An operator steers a lifting arm by a tall handle frame, held out behind the arm by this beam. It joins two clamp plates: one upright, on the arm, and one that leans 6 degrees, its top toward the arm. Their faces are 491 mm apart along the beam, which falls 4 degrees toward the handle. At the handle's plate the clamp nuts leave 49 mm of width between them. The frame weighs about 20 kg, its post's middle is 30 mm beyond the plate, and the operator may lean on it with 300 N or push at one side, 240 mm off the middle. 40 a year, indoors.

Pushing at one side twists the beam with 300 N × 0.24 m = 72 Nm, so I want a closed section. A 40 × 40 × 3 mm box tube fits between the nuts with 4.5 mm to spare on each side.

Leaning and weight together are 496 N, at 0.52 m from the arm's plate. That is 258 Nm, or 54 MPa with a section modulus of 4.76 cm³. S235 is enough and welds without trouble.

The slopes are made by the saw alone. The arm's end is cut 4 degrees off square. The handle's end is cut 4 + 6 = 10 degrees off, leaning the same way. Both ends then lie flat on their plates for an even weld all round, and the plates stay plain flat pieces. No hole or bend is needed.

The part in FreeCAD (millimetres):

```python
"""Handle beam. From the drop arm backward along x, mitred to both clamp plates."""

import math

import FreeCAD as App
import Part
from FreeCAD import Vector

BEAM_TUBE = (40, 40, 3, 5)  # w, h, wall, r
BEAM_L = 491
BEAM_DROOP = 4
HANDLE_LEAN = 6


def rounded_bar(w, h, r, x, length):
    bar = Part.makeBox(length, w, h, Vector(x, -w / 2, -h / 2))
    return bar.makeFillet(r, [e for e in bar.Edges if e.BoundBox.XLength > length / 2])


def hollow_section(section, x, length):
    w, h, wall, r = section
    outer = rounded_bar(w, h, r, x, length)
    inner = rounded_bar(w - 2 * wall, h - 2 * wall, r - wall, x, length)
    return outer.cut(inner)


w, h, wall, r = BEAM_TUBE
tube = hollow_section(BEAM_TUBE, -h, BEAM_L + 2 * h)

# side view between the two mitres, taller and wider than the tube
front = h * math.tan(math.radians(BEAM_DROOP))
back = h * math.tan(math.radians(BEAM_DROOP + HANDLE_LEAN))
side = Part.makePolygon([
    Vector(front, -w, -h),
    Vector(BEAM_L + back, -w, -h),
    Vector(BEAM_L - back, -w, h),
    Vector(-front, -w, h),
    Vector(front, -w, -h),
])
mitred = Part.Face(side).extrude(Vector(0, 2 * w, 0))

result = tube.common(mitred)
Part.show(result)
```
